A brush motor sits in a tubular neck, and this cap closes its rear end against the sea at 5 bar. From the neck's flange, the neck offers a 52.9 mm spigot 8 mm long, with a groove 50 mm in diameter and 4.2 mm wide centred at 4 mm. A 50.9 mm land with an O-ring at 13.5 mm follows, ending at 17 mm. The 44 mm motor ends at 32 mm and must lose its heat through this part. Behind it the leads need about 19 mm to turn into an M16 x 1.5 cable gland, and an M10 test plug sits at a right angle to that. The cap must come off with hand tools. Twenty a year.

A screwed cap would leave the gland pointing wherever the thread ended. I push this one on instead, turn the gland where the cable wants it, and lock it with three M4 set screws in the neck's groove. The screws carry little: at 5 bar the sea presses the cap on with 0.5 x 51² x π / 4 = 1.0 kN.

It is turned from 6061-T6, 58 mm across and 54 mm long. The 44.2 mm bore leaves 0.1 mm round the motor for heat paste. The O-ring's 51 mm bore starts with a 20 degree cone, so the ring slides in uncut. A 34 mm room, 19 mm deep, takes the leads. Its thicker wall gives the gland 9 mm of thread.

Two flats, 26 mm from the axis, seat the gland and the test plug. The end wall is 2.5 mm; at 5 bar it sees about 17 MPa. A shallow ring groove runs round the outside.

The model, in CadQuery:

```python
"""Brush motor can. Its mouth meets the neck's flange at z = 20, and z runs on to the closed end. The gland stands toward +Y, and the test plug toward +X."""

import math
import cadquery as cq

SCREW_PLUG = (10, 8, 14, 3)
RING_LEAD, RING_LEAD_ANGLE = 2.7, 20  # ISO 3601-2: the cone through which an O-ring enters its bore
RING_MOUTH = round(2 * RING_LEAD * math.tan(math.radians(RING_LEAD_ANGLE)), 1)
LEAD_IN = 0.5
NECK_FROM = -48
BULKHEAD = 19
MOUNT_X = 0
MOUNT_T = 8
NECK_FLANGE = 12
MOTOR_CAN_X, MOTOR_CAN_END, MOTOR_CAN_D = MOUNT_X + MOUNT_T + NECK_FLANGE, 74, 58
NECK_PILOT_D, NECK_PILOT, NECK_LAND_D, NECK_LAND = 53, 8, 51, 9
LOCK_ANGLES = (90, 210, 330)
GEARHEAD_L = 40
BRUSH_MOTOR_D = 44
BRUSH_MOTOR_L = 41
BRUSH_GLAND_X, BRUSH_GLAND_SEAT, MOTOR_CAN_FLOOR = 63, 26, MOTOR_CAN_END - 2.5


def drilled(d, depth, radius, z, angle):
    """A drill that enters toward the axis from this radius, height and angle."""
    return (
        cq.Workplane("YZ", origin=(radius, 0, z))
        .circle(d / 2)
        .extrude(-depth)
        .rotate((0, 0, 0), (0, 0, 1), angle)
    )


LOCK_X = MOTOR_CAN_X + NECK_PILOT / 2
NECK_END = MOTOR_CAN_X + NECK_PILOT + NECK_LAND
GEARHEAD_X = NECK_FROM + BULKHEAD

back, step = GEARHEAD_X + GEARHEAD_L + BRUSH_MOTOR_L + 0.5, MOTOR_CAN_X + NECK_PILOT + 0.5
outer_r, pilot_r, land_r = MOTOR_CAN_D / 2, NECK_PILOT_D / 2, NECK_LAND_D / 2
motor_r, back_r = (BRUSH_MOTOR_D + 0.2) / 2, 34 / 2

# Half the section, corners chamfered
can = (
    cq.Workplane("XZ")
    .polyline([
        (outer_r - LEAD_IN, MOTOR_CAN_X),
        (outer_r, MOTOR_CAN_X + LEAD_IN),
        (outer_r, MOTOR_CAN_END - LEAD_IN),
        (outer_r - LEAD_IN, MOTOR_CAN_END),
        (0, MOTOR_CAN_END),
        (0, MOTOR_CAN_FLOOR),
        (back_r, MOTOR_CAN_FLOOR),
        (back_r, back + LEAD_IN),
        (back_r + LEAD_IN, back),
        (motor_r, back),
        (motor_r, NECK_END + 1 + LEAD_IN),
        (motor_r + LEAD_IN, NECK_END + 1),
        (land_r, NECK_END + 1),
        (land_r, step + RING_LEAD),  # the O-ring's lead-in cone
        (land_r + RING_MOUTH / 2, step),
        (pilot_r, MOTOR_CAN_X + LEAD_IN),
        (pilot_r + LEAD_IN, MOTOR_CAN_X),
    ])
    .close()
    .revolve(360, (0, 0), (0, 1))
)

for a in LOCK_ANGLES:
    can = can.cut(drilled(4, 4, MOTOR_CAN_D / 2, LOCK_X, a))

groove = (
    cq.Workplane("XY", origin=(0, 0, 42))
    .circle((MOTOR_CAN_D + 1) / 2)
    .circle((MOTOR_CAN_D - 1) / 2)
    .extrude(2)
)
can = can.cut(groove)

for d, way in ((16, 90), (SCREW_PLUG[0], 0)):  # M16 x 1.5 for the gland
    seat = (
        cq.Workplane("XY")
        .box(5, MOTOR_CAN_D, MOTOR_CAN_D, centered=(False, True, False))
        .translate((BRUSH_GLAND_SEAT, 0, BRUSH_GLAND_X - 12))
        .rotate((0, 0, 0), (0, 0, 1), way)
    )
    can = can.cut(seat).cut(drilled(d, BRUSH_GLAND_SEAT - 12, BRUSH_GLAND_SEAT, BRUSH_GLAND_X, way))

result = can
```
